A hand mincer stands on a flat metal foot, and a screw clamps it to a wooden table. Cranking tries to twist the foot round on the table. Design the piece that goes between each half of the foot and the table top.

Measure from the clamp screw's axis, x toward the crank and y sideways. The flat underside of one half runs from x = -19 to 21 at y = 0, from -17.5 to 19 at y = 20, and from -14 to 10 at y = 40. The other half is its mirror image. The piece should not show beyond the foot.

The screw presses with up to 1,800 N, shared by both halves. Together they must then hold 21 N·m of twist. Expect water, fat and wiping. We need 40,000 a year.

Twist is held by friction times distance from the screw, so the material belongs far out. I use 1 mm NBR sheet, which grips wood and stands fat.

The pad starts 14 mm from the middle and ends at 36.5 mm. It is a trapezoid, 33 mm long on the inner side and 19 mm on the outer, and stays about 3 mm inside the foot's edges. Its area averages about 25 mm from the screw. With friction of 0.7, still to be tested, the pair holds 0.7 × 1,800 N × 0.025 m = 31.5 N·m. The pressure is about 1.5 MPa.

It is stamped in one stroke, with 3 mm corner radii. Both faces are plain and the pad is glued on, so the same piece, turned over, fits the other half.

CAD program (CadQuery, mm):

```python
"""Foot pad. The clamp screw's axis stands at x = 115, y = 0, so x here is 115 more than in the brief; z = 0 is the middle of the pad's thickness."""

import cadquery as cq

FOOT = ((0, 96, 143, 7.5, 11), (20, 97.5, 134, 6.5, 9), (40, 101, 125, 4.5, 5))  # y, toe, heel, thickness at each
RUBBER_T, RUBBER_FROM, RUBBER_INSET, RUBBER_R = 1, 14, 3.5, 3  # a pad under each wing of the foot keeps it from twisting on the table


def rubber_corners():
    """Inside the outline of the foot's wing."""
    (y0, toe0, heel0, *_), (y1, toe1, heel1, *_) = FOOT[1:]
    toe, heel = ([(a + (b - a) * (y - y0) / (y1 - y0) + side * RUBBER_INSET, y) for y in (RUBBER_FROM, y1 - RUBBER_INSET)] for a, b, side in ((toe0, toe1, 1), (heel0, heel1, -1)))
    return heel + toe[::-1]


pad = (
    cq.Workplane("XY")
    .polyline(rubber_corners())
    .close()
    .extrude(RUBBER_T / 2, both=True)
    .edges("|Z")
    .fillet(RUBBER_R)
)

result = pad
```
